- Closes the upward-facing mouth of a storage box on a floating dredge and keeps rain out.
- The mouth is the sawn end of a steel tube, 150 × 250 mm outside with a 4 mm wall.
- Inside each short side is a tab, flush with the rim, with two M6 threads. The four threads form a rectangle of 70 mm across by 218 mm along, centred on the mouth.
- A foam gasket 5 mm thick lies on rim and tabs and seals when pressed to 3.5 mm.
- People will step on it: allow 1 kN in the middle.
- No cables pass through. We need 12 a year.

A boot in the middle decides the thickness. Across the 142 mm opening, 1 kN gives a moment of 35.5 N m. With about 140 mm of 5 mm plate working, the stress is some 61 N/mm², so flat S235 is enough and no folds are needed.

The lid is laser-cut to 150 × 256 mm. It is flush with the long sides and stands 3 mm over each short one. The corners are rounded to 10 mm so they don't catch clothing or ropes.

Four 6.6 mm holes on 70 × 218 mm let M6 screws find their threads despite small weld errors. The plate is stiff enough to press the foam between the screws. Paint protects it.

CAD program (CadQuery, mm):

```python
"""Locker lid."""

import cadquery as cq

PEDESTAL_W = 150
PEDESTAL_L = 250
LID_T = 5
LID_SCREWS = (70, 218)
METRIC = {4: (0.7, 7, 2.8, 3.2, 7, 4.5), 5: (0.8, 8, 3.5, 4.7, 8.5, 5.5), 6: (1, 10, 4, 5.2, 10, 6.6), 8: (1.25, 13, 5.3, 6.8, 13, 9),
          10: (1.5, 16, 6.4, 8.4, 16, 11), 12: (1.75, 18, 7.5, 10.8, 18, 13.5), 14: (2, 21, 8.8, 12.8, 21, 15.5), 16: (2, 24, 10, 14.8, 24, 17.5), 24: (3, 36, 15, 21.5, 36, 26)}


def clear(d):
    """Diameter of the clearance hole for a metric screw."""
    return METRIC[d][5]


result = (
    cq.Workplane("XY")
    .box(PEDESTAL_W, PEDESTAL_L + 6, LID_T, centered=(True, True, False))
    .edges("|Z")
    .fillet(10)
    .faces(">Z")
    .workplane(origin=(0, 0, LID_T))
    .rarray(*LID_SCREWS, 2, 2)
    .hole(clear(6))
)
```
